This part holds a servo motor to its machine and carries the front bearing and shaft seal. z runs rearward from the mounting face.

- Machine: 115 mm square face, corners on a 148 circle; 70 mm pilot bore, 3 deep; four M8 on a 130 circle at the diagonals, heads behind.
- Coupling: seats on the shaft's shoulder at z 0 and must touch nothing else.
- Seal 35 × 7, z 0.5 to 7.5. Circlip for a 35 bore, groove 37 × 1.6, ending at z 9. Bearing 35 × 11, z 9 to 20.
- Housing: face at z 6.5, bore 98 H7, sealed by a 1.5 mm cord; M4 threads at (±47.3, ±26.3); 3 mm spring pin at (19.5, 49).
- Coil ends begin at z 14, outside radius 29; the rotor begins at z 22.7.

The bearing brings 448 N radially and up to 67 N forward; peak torque is 4.8 N m. Splashed coolant. Yearly need: 6,000.

The bearing must run true to both pilot and housing, so the part is an A380 die casting, turned on both sides.

One 35 mm bore takes seal, circlip and bearing. It ends in a shoulder at z 20 with a 30 mm opening. The hub is 43 mm across, so it passes inside the coil ends, and it stops at z 22, 0.7 mm short of the rotor. Its front face lies at z 0.5, behind the coupling's seat.

The wall that joins hub and rim is 3.5 mm thick inside the spigot and 5.5 mm outside it, stiffened by six ribs about 3 mm thick that carry the bearing's load outward. The spigot stands 2.5 mm high and stays clear of the pilot bore's floor.

The rim is turned to 97.99 for the housing. Its groove is 1.2 mm deep, which squeezes the 1.5 mm cord by 20%.

M4 heads sink into 4.2 mm counterbores, below the mounting face, with 2.3 mm of metal under them. Spot faces give the M8 heads a flat seat and leave 6.2 mm.

The part in FreeCAD (millimetres):

```python
"""Flange."""

import math
import FreeCAD as App
import Part
from FreeCAD import Vector

STOCK = 0.4  # on machined faces
DRAFT = 1.5  # short outer walls
CORE_DRAFT = 2  # short inner walls
CHAMFER = 0.5
REGISTER_PLAY = 0.01  # of the flange in the housing, off the male part
FLANGE, FLANGE_CORNER_D, FLANGE_T = 115, 148, 6.5
BOLT_CIRCLE, BOLT_HOLE = 130, 9  # IEC 72-1 FF130 bolt circle, for M8
SPOT_D, SPOT_H = 16, 0.3  # spot faces under the mounting screws
SPIGOT_D, SPIGOT_BORE, SPIGOT_H = 70, 63, 2.5
RECESS_Z, FLOOR_Z = 2, 5.5  # the two faces of the front wall
HUB_D, HUB_FRONT, HUB_REAR, HUB_BORE = 43, 0.5, 22, 30  # hub and seal lie behind the shaft's shoulder, on which a coupling seats
RIM_BORE, RIM_END = 90, 12.5  # register that enters the housing
RING_GROOVE_Z = 8.5
RING_GROOVE_W = 2
RING_GROOVE_H = 1.2
RIBS, RIB_T, RIB_END = 6, 3, 11.5
COUNTERBORE, COUNTERBORE_Z = 8, 4.2
LOBE_A, LOBE_B = 47.3, 26.3  # places of the M4 screws into the housing
DOWEL_AT = (19.5, 49)  # clocks the flange
DOWEL_HOLE = 3.3
STATOR_BORE = 98
FRONT_BEARING, FRONT_BEARING_Z = (15, 35, 11, 21.4), 9  # 6202
BORE_GROOVE_D = 37
BORE_GROOVE_W = 1.6
METRIC = {3: (0.5, 2.5, 3.4, 5.5, 2.5), 4: (0.7, 3.3, 4.5, 7, 3)}
ORIGIN, AXIS_X, AXIS_Z = Vector(0, 0, 0), Vector(1, 0, 0), Vector(0, 0, 1)


def tan(degrees):
    return math.tan(math.radians(degrees))


def polar(r, degrees):
    return r * math.cos(math.radians(degrees)), r * math.sin(math.radians(degrees))


def ring_of(r, count, first=0):
    return [polar(r, first + 360 * k / count) for k in range(count)]


def corners(x, y):
    return [(x, y), (-x, y), (-x, -y), (x, -y)]


BOLTS = ring_of(BOLT_CIRCLE / 2, 4, 45)
LOBES = corners(LOBE_A, LOBE_B)
FRONT_SHOULDER = FRONT_BEARING_Z + FRONT_BEARING[2]


def half_section(*points):
    """A profile to revolve, from (r, z) or (r, z, corner radius)."""
    places = [Vector(p[0], 0, p[1]) for p in points]
    turns = []
    for k, p in enumerate(points):
        at = places[k]
        if len(p) == 3:
            radius = p[2]
            back = (places[k - 1] - at).normalize()
            ahead = (places[(k + 1) % len(places)] - at).normalize()
            half = back.getAngle(ahead) / 2
            reach = radius / math.tan(half)
            middle = at + (back + ahead).normalize() * (radius / math.sin(half) - radius)
            turns.append((at + back * reach, middle, at + ahead * reach))
        else:
            turns.append((at,))
    edges = []
    for k, turn in enumerate(turns):
        edges.append(Part.LineSegment(turns[k - 1][-1], turn[0]).toShape())
        if len(turn) == 3:
            edges.append(Part.Arc(*turn).toShape())
    return Part.Face(Part.Wire(edges))


def revolved(*points):
    return half_section(*points).revolve(ORIGIN, AXIS_Z, 360)


def tapered_block(length, width, z, draft, rise):
    """A block centred on the z axis, which narrows from the plane z over rise."""
    x, y, inset = length / 2, width / 2, abs(rise) * tan(draft)
    block = Part.makeWedge(-x, 0, -y, inset - y, inset - x, x, abs(rise), y, y - inset, x - inset)
    block.rotate(ORIGIN, AXIS_X, math.copysign(90, rise))  # a wedge narrows along y
    block.translate(Vector(0, 0, z))
    return block


def cut_square(flats, corner_d, z, draft, rise):
    """A square prism with its corners on a circle, which narrows from the plane z over rise."""
    prism = tapered_block(flats, flats, z, draft, rise)
    cone = revolved((0, z), (corner_d / 2, z), (corner_d / 2 - abs(rise) * tan(draft), z + rise), (0, z + rise))
    return prism.common(cone)


def is_rib_root(edge):
    """Whether an edge lies where a rib meets the floor, the hub or the rim."""
    c = edge.CenterOfMass
    pitch = 360 / RIBS
    off_rib = (math.degrees(math.atan2(c.y, c.x)) + pitch / 2) % pitch - pitch / 2
    return (
        abs(off_rib) < 10
        and HUB_D / 2 < math.hypot(c.x, c.y) < RIM_BORE / 2
        and FLOOR_Z - 0.01 < c.z < RIB_END + 0.01
        and (c.z < RIB_END - 0.01 or edge.Length < RIB_T)  # not the long edges on top
    )


def flange_casting():
    parting, face, tip = FLANGE_T + STOCK, -STOCK, -SPIGOT_H - STOCK
    seat, shoulder, rim = FRONT_BEARING[1] / 2 - STOCK, FRONT_SHOULDER - STOCK, STATOR_BORE / 2 + STOCK
    flange = cut_square(FLANGE, FLANGE_CORNER_D, parting, DRAFT, face - parting)
    flange = flange.cut(Part.makeCylinder(rim + 1.5, 2 * HUB_REAR, Vector(0, 0, -HUB_REAR)))
    flange = flange.fuse(revolved(
        (seat, HUB_FRONT - STOCK), (HUB_D / 2, HUB_FRONT - STOCK), (HUB_D / 2 + 0.3, RECESS_Z, 1), (SPIGOT_BORE / 2 - 0.4, RECESS_Z, 1),
        (SPIGOT_BORE / 2, tip), (SPIGOT_D / 2 + STOCK, tip), (SPIGOT_D / 2 + STOCK + 0.2, face, 0.8), (rim + 2, face), (rim + 2, parting), (rim + 0.2, parting, 0.8),
        (rim, RIM_END + STOCK), (RIM_BORE / 2, RIM_END + STOCK), (RIM_BORE / 2 - 0.5, FLOOR_Z, 1.5), (HUB_D / 2 + 0.6, FLOOR_Z, 1.5),
        (HUB_D / 2, HUB_REAR, 1), (HUB_BORE / 2 - STOCK, HUB_REAR), (HUB_BORE / 2 - STOCK - 0.2, shoulder), (seat - 0.45, shoulder, 0.8))).removeSplitter()
    rib = tapered_block((RIM_BORE - HUB_D) / 2 + 2, RIB_T + 0.5, FLOOR_Z - 1, 2 * CORE_DRAFT, RIB_END - FLOOR_Z + 1)
    rib.translate(Vector((RIM_BORE + HUB_D) / 4, 0, 0))
    flange = flange.fuse([rib.rotated(ORIGIN, AXIS_Z, 360 * k / RIBS) for k in range(RIBS)]).removeSplitter()
    return flange.makeFillet(0.8, [e for e in flange.Edges if is_rib_root(e)])


spigot, seat, rim, far = SPIGOT_D / 2, FRONT_BEARING[1] / 2, (STATOR_BORE - REGISTER_PLAY) / 2, FLANGE_CORNER_D
groove, floor = FRONT_BEARING_Z - BORE_GROOVE_W, STATOR_BORE / 2 - RING_GROOVE_H
flange = flange_casting()
flange = flange.cut(revolved(  # mounting face and spigot
    (far, 0), (spigot, 0), (spigot, CHAMFER - SPIGOT_H), (spigot - CHAMFER, -SPIGOT_H), (SPIGOT_BORE / 2 - 1, -SPIGOT_H),
    (SPIGOT_BORE / 2 - 1, -2 * SPIGOT_H), (far, -2 * SPIGOT_H)))
flange = flange.cut(revolved(  # one bore for seal, circlip and bearing
    (0, -SPIGOT_H), (HUB_D / 2 + 1, -SPIGOT_H), (HUB_D / 2 + 1, HUB_FRONT), (seat + CHAMFER, HUB_FRONT), (seat, HUB_FRONT + 2 * CHAMFER),
    (seat, groove), (BORE_GROOVE_D / 2, groove), (BORE_GROOVE_D / 2, FRONT_BEARING_Z), (seat, FRONT_BEARING_Z), (seat, FRONT_SHOULDER),
    (HUB_BORE / 2, FRONT_SHOULDER), (HUB_BORE / 2, HUB_REAR + 1), (0, HUB_REAR + 1)))
flange = flange.cut(revolved(  # rear face and register with its O-ring groove
    (far, FLANGE_T), (rim, FLANGE_T), (rim, RING_GROOVE_Z), (floor, RING_GROOVE_Z), (floor, RING_GROOVE_Z + RING_GROOVE_W),
    (rim, RING_GROOVE_Z + RING_GROOVE_W), (rim, RIM_END - CHAMFER), (rim - CHAMFER, RIM_END), (RIM_BORE / 2 - 1, RIM_END),
    (RIM_BORE / 2 - 1, HUB_REAR), (far, HUB_REAR)))

holes = []
for x, y in BOLTS:
    holes.append(Part.makeCylinder(BOLT_HOLE / 2, FLANGE_T + 2, Vector(x, y, -1)))
    holes.append(Part.makeCylinder(SPOT_D / 2, 2 * SPOT_H, Vector(x, y, FLANGE_T - SPOT_H)))
for x, y in LOBES:
    holes.append(Part.makeCylinder(METRIC[4][2] / 2, FLANGE_T + 2, Vector(x, y, -1)))
    holes.append(Part.makeCylinder(COUNTERBORE / 2, COUNTERBORE_Z + 1, Vector(x, y, -1)))
holes.append(Part.makeCylinder(DOWEL_HOLE / 2, FLANGE_T + 2, Vector(*DOWEL_AT, -1)))
for hole in holes:
    flange = flange.cut(hole)

result = flange.removeSplitter()
Part.show(result)
```
